When a rescue float's jet pump runs astern, its outlet sucks. A screen must keep children's fingers from the impeller's blades.

- Datum: pump axis, z = 0 at the outlet, forward positive.
- It rests on six vanes whose tops are at z 79; the first points to the keel.
- Free ring there: from a hub of radius 17 to a wall of radius 52, but for a screw boss at each vane, 6 mm wide, which stands in from the wall to radius 47 and rises to z 92.
- Midway between the vanes the wall has six notches, 2.3 mm wide, with their floor at z 84.7 and open at the top, z 94.
- A liner, inner radius 52, covers the notches from z 94.3.
- The lowest blade edge is at z 105.
- Gaps and distances to ISO 13857, children included.
- 12 l/s must pass; the outlet behind has 2,200 mm².
- No loose fasteners near the impeller.
- Sea water and sand. 4,000 a year.

ISO 13857 allows a child's finger a gap of up to 6 mm if the blades are at least 20 mm away. From the vane tops to the blades there are 26 mm, so rings with gaps just under 6 mm will do. Four of them, 1.6 mm thick and 6 mm high, fill the space between hub and wall.

More than 5,500 mm² stays open, about two and a half times the outlet, so the screen takes little from the flow.

Six spokes join the rings. Their tips rise to z 94 and reach radius 53.7, under the liner's edge. Notches stop the guard turning, vanes and liner hold it endways, and there is no screw to come loose.

It is moulded in ASA, parted at the top of the rings. Rings and spokes taper away from that plane, so the tool opens straight.

CAD program (FreeCAD, mm):

```python
"""Outlet guard. Screens the impeller from the outlet, which sucks when it runs astern. Shut in between the vanes and the liner.."""

import math

import FreeCAD as App
import Part
from FreeCAD import Vector

DUCT_SCREWS = 6
NOZZLE_TOP = 94
VANE_TOP = 79
GRID_RINGS, GRID_T, GRID_H = (23.6, 30.9, 38.2, 45.5), 1.6, 6  # five gaps under 6, 26 behind the blades: ISO 13857, children too
GRID_TOP = VANE_TOP + GRID_H
SPOKE_T = 2
SPOKE_END = 51.7
SPOKE_TIP = 53.7


def rectangle(start, end, width, z):
    """A rectangular wire along x, centred on y, at height z."""
    return Part.makePolygon([
        Vector(start, -width / 2, z),
        Vector(end, -width / 2, z),
        Vector(end, width / 2, z),
        Vector(start, width / 2, z),
        Vector(start, -width / 2, z),
    ])


half, root = GRID_T / 2, GRID_RINGS[0]
base = Vector(0, 0, VANE_TOP)
parts = []
for r in GRID_RINGS:
    outer = Part.makeCone(r + half - 0.1, r + half, GRID_H, base)
    inner = Part.makeCone(r - half + 0.1, r - half, GRID_H, base)
    parts.append(outer.cut(inner))
for start, end, height in ((root, SPOKE_END, -GRID_H), (GRID_RINGS[-1], SPOKE_TIP, NOZZLE_TOP - GRID_TOP)):  # spokes and their tips
    inset = abs(height) * math.tan(math.radians(1))
    spoke = Part.makeLoft([
        rectangle(start, end, SPOKE_T, GRID_TOP),
        rectangle(start + inset, end - inset, SPOKE_T - 2 * inset, GRID_TOP + height),
    ], True, True)
    for i in range(DUCT_SCREWS):
        parts.append(spoke.rotated(Vector(0, 0, 0), Vector(0, 0, 1), i * 360 / DUCT_SCREWS))

guard = parts[0].multiFuse(parts[1:]).removeSplitter()

result = guard
Part.show(result)
```
